Above a drone's 2 mm upper deck, four posts hold a small 2 mm thick bridge with the satellite receiver, its underside 38 mm over the deck. Under each post's place, below the deck, stands another post, 6 mm across, with an M3 thread 9.5 mm deep in its top, and the deck has a 3.2 mm hole there and must be clamped down to it. The bridge is held by M3 x 10 screws from above. Customers will pick the 13 kg craft up by this bridge, which can put 65 N on one post; 600 posts are needed a year.

A separate screw up through the deck can't be used, because the hole below is already taken by a post. So I give this post its own M3 stud, 8 mm long. It passes through the 2 mm deck and takes 6 mm of the thread below, and one part both clamps the deck and carries the bridge.

The body is 6 mm bright 6061 bar, 38 mm long, turned and threaded in the lathe. Its flat shoulder presses on the deck over the same 6 mm circle as the post underneath, so the plate is squeezed and not bent. The top is tapped 9.5 mm deep, enough for the 8 mm of screw that comes through the bridge.

The stud is the weakest place: 65 N on its 5 mm² is 13 MPa. Tightening loads it far more: 0.3 N m draws it with about 500 N, which is 100 MPa, and with the twist and the lift it comes to about 140 MPa. 6061 in the T6 temper yields at 240 MPa, so the bar must be T6 and the post is tightened with 0.3 N m, no more. A chamfer on its tip helps it start through the deck.

A smooth round post can't be tightened properly: it has nothing for a spanner, and undoing a bridge screw may unscrew it from the deck. So two flats are milled on it, 5 mm across and 5 mm long, starting 3 mm above the shoulder, to turn it by and to hold it while the bridge screw is turned.

The part in FreeCAD (millimetres):

```python
"""Bridge post."""

import FreeCAD as App
import Part
from FreeCAD import Vector

PITCH = {2.5: 0.45, 3: 0.5, 4: 0.7, 5: 0.8, 6: 1, 10: 1}  # M10 is fine
LEAD_IN = 0.3
POST_D, POST_THREAD, STUD_L = 6, 8, 8
ARM_H = 38
FLATS_W, FLATS_L, FLATS_Z = 5, 5, 3  # two spanner flats: width across, length, height over the shoulder


def revolved(profile):
    points = [Vector(x, 0, z) for x, z in profile]
    face = Part.Face(Part.makePolygon(points + points[:1]))
    return face.revolve(Vector(0, 0, 0), Vector(0, 0, 1), 360)


def rod(start, way, d, length):
    return Part.makeCylinder(d / 2, length, Vector(*start), Vector(*way))


def tapped(mouth, way, d, depth):
    """A blind thread, with the tap drill's run-out under it."""
    thread = rod(mouth, way, d, depth)
    drill = rod(mouth, way, round(d - PITCH[d], 2), depth + 3 * PITCH[d])
    return thread.fuse(drill)


def post_profile(d, length):
    return [(0, 0), (d / 2 - LEAD_IN, 0), (d / 2, LEAD_IN), (d / 2, length - LEAD_IN), (d / 2 - LEAD_IN, length), (0, length)]


def bridge_post_profile():
    """Its M3 stud passes through the upper deck into the post under it."""
    return [(0, -STUD_L), (1.1, -STUD_L), (1.5, 0.4 - STUD_L), (1.5, 0), (POST_D / 2, 0), *post_profile(POST_D, ARM_H)[3:]]


part = revolved(bridge_post_profile())
part = part.cut(tapped((0, 0, ARM_H), (0, 0, -1), 3, POST_THREAD + 1.5))
for x in (-FLATS_W / 2 - POST_D, FLATS_W / 2):
    part = part.cut(Part.makeBox(POST_D, POST_D, FLATS_L, Vector(x, -POST_D / 2, FLATS_Z)))

result = part.removeSplitter()
Part.show(result)
```
